Two arm links of a cleanroom robot turn on each other by ±160°. Two degrees beyond that, the upper link must catch your part and press it along an arc into a urethane bar. The hit brings 21 J and about 2.5 kN at 46.5 mm radius.

Datum: the elbow's axis and the lower link's top face, z up. In that face is an arc pocket, 46.5 mm in mean radius, 13 mm wide and 15 mm deep, with a bar at each end, 11 x 10 mm in section and 42 mm long. Pocket and bars may span up to 150°, and we cut the pocket's length to suit. A fixed ring covers the pocket out to radius 42 mm.

The upper link's underside is at z = 4 mm. It has an arc groove at 47.25 mm radius, 5.5 mm wide and 5 mm deep, whose rounded ends do the catching. We place those ends to fit your part. Yearly quantity: 150.

The part is a block with a nose. The block fills 30° of the pocket, about 24 mm of arc, so that it slides without tipping: the groove pushes only some 16 mm above the bar's middle. It is 12.6 mm wide and 14.8 mm high, for 0.2 mm of play a side and under the ring.

The nose stands up into the groove. It is 4.5 mm wide, so it has 0.5 mm on both sides in normal running, and its top is 1 mm short of the groove's floor. It follows the groove's arc and has round ends, which suit the groove's own.

Its length, 14 mm along the arc, carries the load. At its foot, 2.5 kN x 6.2 mm over about 120 mm³ is roughly 130 MPa.

Steel 42CrMo4, bought quenched and tempered, also keeps the small contact at the nose's end from being dented. It is milled in one piece and nickel-plated against rust.

The part in CadQuery (millimetres):

```python
"""Elbow slide. It stands on +x of the elbow's axis, with z = 0 on the pocket's floor, 15 mm below the lower link's top face."""

import math
import cadquery as cq

STOP_PLAY = 0.2
LINK_GAP = 4
ELBOW_STOP_R = 47.25
ELBOW_NOSE_W, ELBOW_NOSE_L, ELBOW_GROOVE_DEPTH = 4.5, 14, 5  # the nose of the elbow's slide stands in a groove of the upper link


class Stop:
    """An end stop: a steel slide lies between two urethane bars in an arc pocket, and crushes one of them when its nose is struck; slide is half its angle."""

    def __init__(self, r, width, depth, slide):
        self.r = r
        self.width = width
        self.depth = depth
        self.slide = slide


ELBOW_STOP = Stop(46.5, 13, 15, 15)


def polar(r, angle, about=(0, 0)):
    return about[0] + r * math.cos(math.radians(angle)), about[1] + r * math.sin(math.radians(angle))


def arc_slot(r, middle, half, width):
    """A round-ended slot that reaches half degrees to each side of the way middle."""
    inner, outer = r - width / 2, r + width / 2
    start, end = middle - half, middle + half
    return (
        cq.Workplane("XY")
        .moveTo(*polar(outer, start))
        .threePointArc(polar(outer, middle), polar(outer, end))
        .threePointArc(polar(width / 2, end + 90, polar(r, end)), polar(inner, end))
        .threePointArc(polar(inner, middle), polar(inner, start))
        .threePointArc(polar(width / 2, start - 90, polar(r, start)), polar(outer, start))
        .close()
    )


def sector(r, half, width):
    """Part of a ring about +x, with square ends."""
    inner, outer = r - width / 2, r + width / 2
    return (
        cq.Workplane("XY")
        .moveTo(*polar(inner, -half))
        .lineTo(*polar(outer, -half))
        .threePointArc((outer, 0), polar(outer, half))
        .lineTo(*polar(inner, half))
        .threePointArc((inner, 0), polar(inner, -half))
        .close()
    )


ELBOW_NOSE_HALF = round(math.degrees((ELBOW_NOSE_L - ELBOW_NOSE_W) / 2 / ELBOW_STOP_R), 1)
stop = ELBOW_STOP
height = ELBOW_STOP.depth + LINK_GAP + ELBOW_GROOVE_DEPTH - 1
nose = arc_slot(ELBOW_STOP_R, 0, ELBOW_NOSE_HALF, ELBOW_NOSE_W).extrude(height)

result = (
    sector(stop.r, stop.slide, stop.width - 2 * STOP_PLAY)
    .extrude(stop.depth - STOP_PLAY)
    .union(nose)
)
```
